Users pull this battery out of a drone and charge it on the table, so the case must shut in a soft pouch cell of 30 × 50 × 8.2 mm and 23 g, on 1 mm of foam, through landings of 40 g (9 N). It slides into a bay 33.6 mm wide and 12.3 mm high until its front meets a connector; from that face and the bay's floor, a two-pole socket, 9 mm wide, 5 mm long and 6 mm high with 12 mm ears 1.2 to 2.2 mm back, sits 5.1 mm up and takes the push and pull. A 1 mm lid covers the case at 11.1 mm; its latch, a tongue 10 mm wide with its underside at 10.2 mm, reaches 81.4 mm back and dips 2.1 mm under the thumb, and needs something for a finger to pinch against. From 58 to 64.6 mm back the lid has a step, 22 mm wide, down to 10.2 mm. Four thread-forming screws of 1.4 × 5 mm hold it: two 4.6 mm back and 11.9 mm either side of the middle, two 64.6 mm back and 11 mm either side. Their seats in the lid reach down to 9.8 mm. The drone's rounded tail ends 74.4 mm back. Build 60,000 a year.

The pouch needs a hard box, so I mould an open ABS tray with 1 mm walls. At 33 mm wide it leaves 0.3 mm on each side of the bay. Inside, 1 mm of floor, 1 mm of foam and 8.2 mm of cell leave 0.8 mm under the lid for the cell to swell. The lower edges are rounded by 0.8 mm to lead the pack in.

The socket drops into a notch in the front wall. Posts behind its ears take the push, and the wall in front of them takes the pull.

At the rear a shelf, 10 mm wide and 1.5 mm thick, runs out under the tongue to the same length. It lies 2.8 mm below it, so the latch can dip fully. Thumb and finger then release the pack and draw it out in one grip. A bulkhead separates the cell from this open end. In the middle its top lies 0.9 mm under the lid, where the lid's step meets it. The step covers only 22 mm, so a bulkhead of that height all the way across would leave a gap 4.5 mm wide and 0.9 mm high on each side, which lets grit or a bent wire through to the pouch. The bulkhead therefore stands 0.8 mm higher wherever it is more than 11.2 mm from the middle. That leaves slits of only 0.1 mm under the lid and 0.2 mm beside the step. Four bosses take the lid's screws.

CAD program (CadQuery, mm):

```python
"""Battery case, in the drone's coordinates: the bay's floor is at z = 5.2, the case's front at y = 16, and the shelf points to -y."""

import math
import cadquery as cq

WALL = 1.2
THIN = 1.0
SMALL_PILOT = 1.1
SMALL_BOSS = 3.3
BELLY_Z = 4
BODY_ROWS = [  # sections of the drone's body; the case needs only the first number of the last one, the y of the tail
    (65, 15.3, 14.3, 33.0, 33.6), (58, 17.5, 14.6, 34.8, 35.6), (51, 19.8, 14.8, 36.3, 37.2), (43, 21.4, 15.0, 37.6, 38.6),
    (30, 21.4, 15.1, 39.0, 40.1), (10, 21.3, 15.3, 40.1, 41.3), (-15, 21.3, 15.3, 40.2, 41.5), (-30, 21.4, 15.0, 39.8, 41.1),
    (-42, 20.9, 14.4, 39.0, 40.2), (-49.3, 19.2, 13.2, 38.1, 39.2), (-54.2, 16.6, 10.8, 37.0, 37.9), (-57.2, 10.5, 6.3, 35.2, 35.8),
    (-58.4, 3.5, 2.0, 33.0, 33.2)]
TAIL_Y = BODY_ROWS[-1][0]
BELLY_FLOOR = BELLY_Z + WALL
PACK_W, PACK_Y0, PACK_Y1, PACK_CORNER_Y = 33, TAIL_Y + 0.3, 16, TAIL_Y + 6
PACK_Z0, PACK_SEAM, PACK_Z1 = BELLY_FLOOR + 0.1, 16.3, 17.3
PACK_SCREWS = [(sx * x, y) for sx in (-1, 1) for x, y in ((11.9, 11.4), (11, -48.6))]
PACK_SPLIT = 15
CELL_Y = -41.5
LATCH_W = 10
LATCH_T = 1.9
LATCH_END = TAIL_Y - 7
SHELF_Z, SHELF_T, BULKHEAD_Y = 12.6, 1.5, CELL_Y - 0.5  # a pinch on tongue and shelf frees the pack and draws it out
POWER_W = 9
POWER_L = 5
POWER_H = 6
POWER_EAR = 12
POWER_Z = PACK_SEAM - POWER_H


def rise(length, angle):
    return abs(length) * math.tan(math.radians(angle))


def rounds(points, z0, z1, d0, d1):
    """Cones along z at the points: d0 across at z0, d1 at z1."""
    cone = cq.Solid.makeCone(d0 / 2, d1 / 2, z1 - z0)
    return cq.Workplane("XY", origin=(0, 0, z0)).pushPoints(points).eachpoint(lambda loc: cone.moved(loc), True)


def bosses(points, root, tip, d):
    """Drafted bosses that grow from z = root to z = tip, where they are d across."""
    return rounds(points, root, tip, d + 2 * rise(tip - root, 0.7), d)


def pilots(points, mouth, floor, d):
    """Cored holes for thread-forming screws, d across half-way down."""
    taper = rise(floor - mouth, 0.65)
    return rounds(points, floor, mouth, d - taper, d + taper)


def wedge(x0, x1, y0, y1, root, tip, draft=0.7):
    """A block that is x0..x1 by y0..y1 at z = tip and widens by its draft toward z = root."""
    x0, x1 = sorted((x0, x1))
    grow = rise(tip - root, draft)
    ends = [
        cq.Wire.makePolygon(
            [cq.Vector(x0 - g, y0 - g, z), cq.Vector(x1 + g, y0 - g, z), cq.Vector(x1 + g, y1 + g, z), cq.Vector(x0 - g, y1 + g, z)],
            close=True,
        )
        for z, g in ((root, grow), (tip, 0))
    ]
    return cq.Workplane(obj=cq.Solid.makeLoft(ends, True))


def pack_plan(z, inset):
    half = PACK_W / 2 - inset
    corner = PACK_CORNER_Y + 0.7 * inset
    outline = (
        cq.Workplane("XY", origin=(0, 0, z))
        .moveTo(half, corner)
        .lineTo(half, PACK_Y1 - inset)
        .lineTo(-half, PACK_Y1 - inset)
        .lineTo(-half, corner)
        .threePointArc((0, PACK_Y0 + inset), (half, corner))
        .wire()
        .val()
    )
    return outline.fillet2D(2.2 - inset, outline.Vertices())


def socket_notch():
    return wedge(-POWER_W / 2 - 0.1, POWER_W / 2 + 0.1, PACK_Y1 - 2, PACK_Y1 + 1, PACK_SEAM + 1, POWER_Z)


def latch_notch():
    return wedge(-LATCH_W / 2 - 0.6, LATCH_W / 2 + 0.6, LATCH_END - 2, PACK_Y0 + 3, PACK_SEAM + 1, SHELF_Z)


floor, taper = PACK_Z0 + THIN, rise(PACK_SEAM - PACK_Z0, 0.6)
outside = cq.Solid.makeLoft([pack_plan(PACK_Z0, taper), pack_plan(PACK_SEAM, 0)], True)
inside = cq.Solid.makeLoft([pack_plan(floor, THIN + taper), pack_plan(PACK_SEAM, THIN)], True)
case = (
    cq.Workplane(obj=outside)
    .faces("<Z").edges().fillet(0.8)  # leads the pack into the bay
    .cut(cq.Workplane(obj=inside))
    .union(bosses(PACK_SCREWS, floor, PACK_SPLIT, SMALL_BOSS))
    .cut(pilots(PACK_SCREWS, PACK_SPLIT, PACK_SPLIT - 6, SMALL_PILOT))
)

# Seat of the socket: a notch in the front wall, and a post behind each of its ears
case = case.cut(socket_notch())
for s in (-1, 1):
    case = case.union(wedge(s * (POWER_W / 2 + 0.25), s * (POWER_EAR / 2 + 0.8), PACK_Y1 - 3.6, PACK_Y1 - 2.4, floor, PACK_SEAM, 0.5))
case = case.union(wedge(-0.5, 0.5, PACK_Y1 - POWER_L, PACK_Y1 - 0.6, floor, POWER_Z))

# Room for the latch to dip, the shelf that the finger takes from below, and a bulkhead behind the cell
shelf = cq.Workplane("XY", origin=(0, LATCH_END, SHELF_Z - SHELF_T)).box(
    LATCH_W, PACK_Y0 + THIN - LATCH_END, SHELF_T, centered=(True, False, False)
)
step = PACK_SCREWS[-1][0] + 0.2  # the lid's step lies between the bulkhead's higher ends
case = (
    case.cut(latch_notch())
    .union(shelf)
    .union(wedge(-LATCH_W / 2 + 0.4, LATCH_W / 2 - 0.4, LATCH_END + 0.4, LATCH_END + 1.6, SHELF_Z - SHELF_T, SHELF_Z - SHELF_T - 1.2, 8))
    .union(wedge(0.6 - PACK_W / 2, PACK_W / 2 - 0.6, BULKHEAD_Y - THIN, BULKHEAD_Y, floor, PACK_SEAM - 0.1, 0.55))
    .cut(wedge(-step, step, BULKHEAD_Y - 2 * THIN, BULKHEAD_Y + THIN, PACK_SEAM, PACK_Z1 - LATCH_T, 0.55))
)

result = case
```
